- Protects a cable loom where it runs down through a robot's turning metal neck.
- Datum: the neck tube's axis and top end; heights are positive upward.
- Metal bore: 28 mm, from 0 down to −150, made up of several stacked parts with edges between them.
- Three screw heads stand out below it, down to −153; their nearest points lie 14.2 mm from the axis.
- Above the tube, a plate with a 32 mm bore ends at +9. A cable holder is screwed on top of it and overlaps the bore's edge.
- Below, a fixed bracket comes within 18 mm of the axis.
- Loom: 10 mm thick, twisting 60 degrees each way. Keep at least 20 mm clear for it.
- Dry, indoors; no load but the loom's rubbing.
- 40 a year.

The loom would chafe on the stacked edges and on the screw heads at the bottom, so one smooth tube covers them all. It is 170 mm long and ends about 8 mm below the heads.

The outside is 27.6 mm, which slides into the 28 mm bore and passes the screw heads with about 0.4 mm to spare. The bore is 23 mm. That leaves a 2.3 mm wall, which prints well in ABS, and plenty of room for a 10 mm loom to twist.

A flange of 31.6 mm, 9 mm high, stands on the neck tube's end and finishes level with the plate. The cable holder keeps it down, so the liner needs no screws of its own.

The lower mouth is rounded by 1.2 mm and the upper one chamfered by 1 mm, where the loom bends over them. It prints standing on its flange.

The part in CadQuery (millimetres):

```python
"""Neck liner. Z points up; the neck tube's top end, the brief's datum, lies at z = 113."""

import cadquery as cq

SLEEVE_TOP = 110
LINER_D, LINER_BORE, LINER_FLANGE, LINER_END = 27.6, 23, 31.6, -48  # it lines the whole bore, and reaches past the screw heads below it
FOOT_T = 12

top, seat = SLEEVE_TOP + FOOT_T, SLEEVE_TOP + 3
inner_edge = cq.selectors.RadiusNthSelector(0)

result = (
    cq.Workplane("XY", origin=(0, 0, LINER_END))
    .circle(LINER_D / 2)
    .extrude(seat - LINER_END)
    .faces("<Z")
    .edges()
    .chamfer(0.3)
)
# its flange lies in the plate's bore, under the cable holder
result = (
    result.faces(">Z")
    .workplane()
    .circle(LINER_FLANGE / 2)
    .extrude(top - seat)
    .faces(">Z")
    .workplane()
    .hole(LINER_BORE)
)
result = result.faces(">Z").edges(inner_edge).chamfer(1)
result = result.faces("<Z").edges(inner_edge).fillet(1.2)
```
